Seal for the two box-mount connectors of a servo motor, one pattern for both places. All sizes are from the connector's centre.

The connector's flange is 38.1 square with four M3 screws on a 29.4 square; its round tail, 28.6 across, passes through. One mounting face is 40 wide and runs from −20, where its corners have radius 7.3, to +18.6; its opening is 32 square, corners radius 12.5. The other is about 39 x 40.5 with a round 30.4 opening. Both are machined aluminium.

The screws end in blind threads. Expect oil mist, coolant splashes and water jets to IP65, and a warm motor. We fit 20,000 a year.

Both faces are flat and machined, so a plain flat gasket is enough; an O-ring would need a groove in each. Oil and coolant point to NBR. A steel-rule die cuts it from sheet.

It is 1 mm thick and is tightened to 0.8, a squeeze of 20%. The outline is 38 mm square, so it stays within the flange. It overhangs the shorter face by 0.4 mm at one edge.

The bore is 30 mm: 0.7 mm clear of the tail all round, yet inside both openings. On the square opening the sealing band is 18.6 − 16 = 2.6 mm at the middle of that edge, and narrowest beside the screw holes, 1.6 mm.

Four 3.5 mm holes let the screws through and locate it. About 2 mm of rubber remains outside each hole, so it doesn't tear when fitted.

CAD program (CadQuery, mm):

```python
"""Gasket."""

import cadquery as cq

CLEAR = {3: 3.5, 4: 4.5}  # clearance holes for M3 and M4
SOCKET_HOLES = 29.4
GASKET = 38
GASKET_R = 5.5
GASKET_BORE = 30
GASKET_T = 1


result = (
    cq.Workplane("XY")
    .rect(GASKET, GASKET)
    .circle(GASKET_BORE / 2)
    .rarray(SOCKET_HOLES, SOCKET_HOLES, 2, 2)
    .circle(CLEAR[3] / 2)
    .extrude(GASKET_T)
    .edges("|Z and (>X or <X)")
    .fillet(GASKET_R)
)
```
